Two harness buckles hold the rear of a patient's leg straps. They need an anchorage on a welded steel frame, at the inside corner of a post and a crossbeam.

Datum: the corner where the post's rear face meets the beam's underside.

- Post: 50 mm wide, 5 mm corner radii, running 59 mm down from the corner. Beam: 336 mm long, lying crosswise and centred on the post; 50 mm deep, measured rearward from the corner. Both are mild steel tube, 3 mm wall.
- The straps pull forward and down, 30° from the vertical, at 26 mm to each side of the middle. Their line meets the beam's underside about 45 mm behind the corner.
- Buckle eye: 28 mm wide, 4 mm thick, for one M8 screw. The webbing runs 5 mm off the face on which the eye lies.
- Design load: 1,300 N on each buckle at once. Failure would drop the patient.
- The buckles must be replaceable.
- 60 a year.

The anchorage should lie in line with the straps, so that they pull along it rather than bend it. A flat plate set at 30° between post and beam does this. It is 8 mm mild steel, laser-cut and welded at both ends; at 60 mm long it spans from the post to the beam's underside.

The upper part is 80 mm wide, which backs both 28 mm eyes at ±26 mm. The lower edge narrows to 40 mm, the flat of the post between its corner radii, so the weld lies on a flat face.

The buckles screw into M8 threads in the plate, with 8 mm of engagement, and need no nuts behind. The webbing runs 9 mm from the plate's middle: 2,600 N × 9 mm = 23 N m. Across the two holes, 64 mm of width remains, and bends with 34 MPa.

CAD program (build123d, mm):

```python
"""Seat plate. Is welded aslant between back post and pelvic beam, and carries both groin buckles; y runs up from its lower edge."""

import math
from build123d import *

TUBE = 50
TUBE_R = 5
SEAT_X = 26
SEAT_PLATE_W = 80
SEAT_PLATE_L = 60
SEAT_PLATE_T = 8
SEAT_SCREW_UP = 36
UP = (0, 0, 1)


def outline(corners, plane=Plane.XY):
    """A sketch through corners (x, y), or (x, y, radius) where the corner is rounded."""
    points, runs = [Vector(c[:2]) for c in corners], []
    for k, (p, corner) in enumerate(zip(points, corners)):
        radius = corner[2] if len(corner) > 2 else 0
        a, b = (points[k - 1] - p).normalized(), (points[(k + 1) % len(points)] - p).normalized()
        half = math.radians(a.get_angle(b)) / 2
        cut = radius / math.tan(half)
        runs.append((p + a * cut, p + (a + b).normalized() * (radius / math.sin(half) - radius), p + b * cut) if radius else (p,))
    with BuildSketch(plane) as sketch:
        with BuildLine():
            for run, following in zip(runs, runs[1:] + runs[:1]):
                if len(run) == 3:
                    ThreePointArc(*run)
                if (following[0] - run[-1]).length > 1e-6:
                    Line(run[-1], following[0])
        make_face()
    return sketch.sketch


def mirrored(half):
    """The corners of a symmetric outline, from those on its +x side."""
    return half + [(-c[0], *c[1:]) for c in reversed(half) if c[0]]


def peg(d, spots, way, length, mode=Mode.ADD):
    with Locations(*[Location(Plane(spot, z_dir=way)) for spot in spots]):
        Cylinder(d / 2, length, align=(Align.CENTER, Align.CENTER, Align.MIN), mode=mode)


def drill(d, spots, way, depth):
    peg(d, spots, way, depth, Mode.SUBTRACT)


with BuildPart() as part:
    extrude(outline(mirrored([(TUBE / 2 - TUBE_R, 0, 2), (SEAT_PLATE_W / 2, SEAT_SCREW_UP - 16, 6), (SEAT_PLATE_W / 2, SEAT_PLATE_L, 2)])), SEAT_PLATE_T, dir=UP)
    drill(8, [(s * SEAT_X, SEAT_SCREW_UP, 0) for s in (1, -1)], UP, SEAT_PLATE_T)

result = part.part
```
